Underneath a quadcopter's hollow front arm, this part covers the motor wires and is also the landing leg, which may take the whole 1.9 N aircraft alone, upright or sideways. Measured in mm from the arm's flat underside, on its middle line abreast of the hinge (x outward, y aft, z up), the arm offers a channel 6.3 wide, a round pod 19.5 across with a 17.4 bore at x 79, 3.3 bosses for 1.7 screws at (26, 0), (62, 0) and (81.9, -4.9) with faces at z 1.4, and a fourth hole at (99.4, -6.8) with its face at z 0. The ground is at z -37.9; the body's shoulder fills the space below the first 17 mm when the arm is folded, a stowed propeller passes 2.2 below the beam, and a gate scar may stand down at (22.5, -2.4). We need 100,000 a year.

Cover and leg in one ABS moulding save a joint where landings pull hardest.

The plate is 1.3 mm thick, which leaves 0.9 mm over the stowed propeller. It starts at x 19, clear of the body's shoulder, and a thin tongue runs on inside the channel to x 7.1 to close the root. A ring 17.15 mm across centres it in the pod's bore.

The leg tapers from 11.3 x 7.5 mm to 5.6 x 4.6 mm at the foot. It is hollow with walls of about 1 mm, and open at the top so that a plain core forms it.

A sideways 1.9 N at the foot gives 72 N mm. The outer two screws stand on either side of the leg, about 17 mm apart along it, so a push along that line pulls one of them with roughly 4 N; a push across it has a shorter lever and loads them more. The outer one has a lug 2.2 mm thick. A shallow pocket takes the arm's gate scar so that the faces close.

The model, in CadQuery:

```python
"""Left leg strip."""

import math
import cadquery as cq

WALL, THIN, DRAFT = 1.2, 1.0, 0.6  # floors of the screw wells, other walls, usual draft
PLAY = 0.2  # the scar pocket's mouth is twice this wider than the gate pad, and its floor twice this narrower
CLEAR_D = 1.9
WELL_D = 3.6
SEAM = 46
ARM_L = 79
ARM_W = 8.5
ARM_H = 8
ARM_WALL = 1.1
FRONT_ARM_Z = SEAM - 0.1
EYE_R = 5.6
POD_R = 9.75
NECK_R, NECK = 10, [(ARM_L - 14, ARM_W / 2), (ARM_L - 7, 6.2)]
STRIP_FROM, STRIP_T, STRIP_SCREWS, STRIP_WELL = 19, 1.3, (26, 62), 1.4
LEG_TURN, LEG_W, LEG_TOP, LEG_TIP = -18.5, 7.5, (8.3, 19.6), (12.6, 18.2, 4.6)  # from the rotor's axis: inner end, outer end, width
LEG_H = FRONT_ARM_Z - ARM_H - STRIP_T
LUG_AT = 21.5
LUG_W = 5
LUG_T = 2.2
POD_SCREW = (5.7, -60)  # the screw in the pod, from the rotor's axis: radius and angle
GATE_PAD, GATE_PAD_D, SCAR_ROOM = (STRIP_FROM + 3.5, -2.4), 2.2, 0.5  # the arm's melt enters here, and a pocket in the strip takes the gate's scar

POD = (ARM_L, 0)
LEG = cq.Plane(
    origin=(*POD, 0),
    xDir=(math.cos(math.radians(LEG_TURN)), math.sin(math.radians(LEG_TURN)), 0),
    normal=(0, 0, 1),
)
POD_BOSS = (
    ARM_L + POD_SCREW[0] * math.cos(math.radians(POD_SCREW[1])),
    POD_SCREW[0] * math.sin(math.radians(POD_SCREW[1])),
)


def stadium(workplane, x0, x1, width):
    return workplane.moveTo((x0 + x1) / 2, 0).slot2D(x1 - x0, width)


def leg_body(wall=0):
    """A leg as one solid, or the room in it, which opens upward through the strip."""
    bottom = cq.Workplane(LEG).workplane(offset=-STRIP_T - LEG_H + 1.5 * wall)
    top = cq.Workplane(LEG).workplane(offset=0 if wall else -STRIP_T / 2)
    tip = stadium(bottom, LEG_TIP[0] + wall, LEG_TIP[1] - wall, LEG_TIP[2] - 2 * wall)
    leg = stadium(tip.copyWorkplane(top), LEG_TOP[0] + wall, LEG_TOP[1] - wall, LEG_W - 2 * wall).loft(ruled=True)
    return leg if wall else leg.faces("<Z").edges().fillet(1.2)


# z = 0 is the face that lies on the arm
side = [(STRIP_FROM, ARM_W / 2), *NECK]
beam = (
    cq.Workplane("XY")
    .polyline([*[(x, -y) for x, y in side], *reversed(side)])
    .close()
    .extrude(-STRIP_T)
    .edges("|Z")
    .edges(">>X[1]")
    .fillet(NECK_R)
)
pod = cq.Workplane("XY").moveTo(*POD).circle(POD_R).extrude(-STRIP_T)
# what carries the leg, beyond the pod
ear = stadium(cq.Workplane(LEG), 0, LEG_TOP[1] + 0.4, LEG_W + 0.8).extrude(-STRIP_T)
strip = beam.union(pod).union(ear).faces("<Z").edges().chamfer(0.35)

lug = stadium(cq.Workplane(LEG), LEG_TOP[1] - LUG_W, LUG_AT + LUG_W / 2, LUG_W).extrude(LUG_T, taper=3).mirror("XY")
lug_hole = cq.Workplane(LEG).moveTo(LUG_AT, 0).circle(CLEAR_D / 2).extrude(-LUG_T)
strip = strip.union(leg_body()).union(lug).cut(leg_body(THIN)).cut(lug_hole)

# tongue in the arm's root, ring in the pod and screw wells
inner = ARM_W / 2 - ARM_WALL - 0.1
tongue = cq.Workplane("XY", origin=(EYE_R + 1.5, 0, 0)).box(
    STRIP_FROM + 2 - EYE_R - 1.5, 2 * inner, THIN, centered=(False, True, False)
)
ring = (
    cq.Workplane("XY", origin=(*POD, 0))
    .circle(POD_R - THIN - 0.175)
    .circle(POD_R - 2 * THIN - 0.175)
    .extrude(1.2)
)
strip = strip.union(tongue).union(ring)

wells = [*[(x, 0) for x in STRIP_SCREWS], POD_BOSS]
well_depth = STRIP_T + STRIP_WELL - WALL
bosses = cq.Workplane("XY").pushPoints(wells).circle(WELL_D / 2 + THIN).extrude(STRIP_WELL)
head_rooms = (
    cq.Workplane("XY", origin=(0, 0, -STRIP_T))
    .pushPoints(wells)
    .circle(WELL_D / 2 + well_depth * math.tan(math.radians(DRAFT)))
    .extrude(well_depth, taper=DRAFT)
)
screw_holes = (
    cq.Workplane("XY", origin=(0, 0, -STRIP_T))
    .pushPoints(wells)
    .circle(CLEAR_D / 2)
    .extrude(STRIP_T + STRIP_WELL)
)
strip = strip.union(bosses).cut(head_rooms).cut(screw_holes)

# under the arm's gate
scar_pocket = cq.Solid.makeCone(
    GATE_PAD_D / 2 - PLAY, GATE_PAD_D / 2 + PLAY, SCAR_ROOM, cq.Vector(*GATE_PAD, -SCAR_ROOM), cq.Vector(0, 0, 1)
)
result = strip.cut(cq.Workplane(obj=scar_pocket))
```
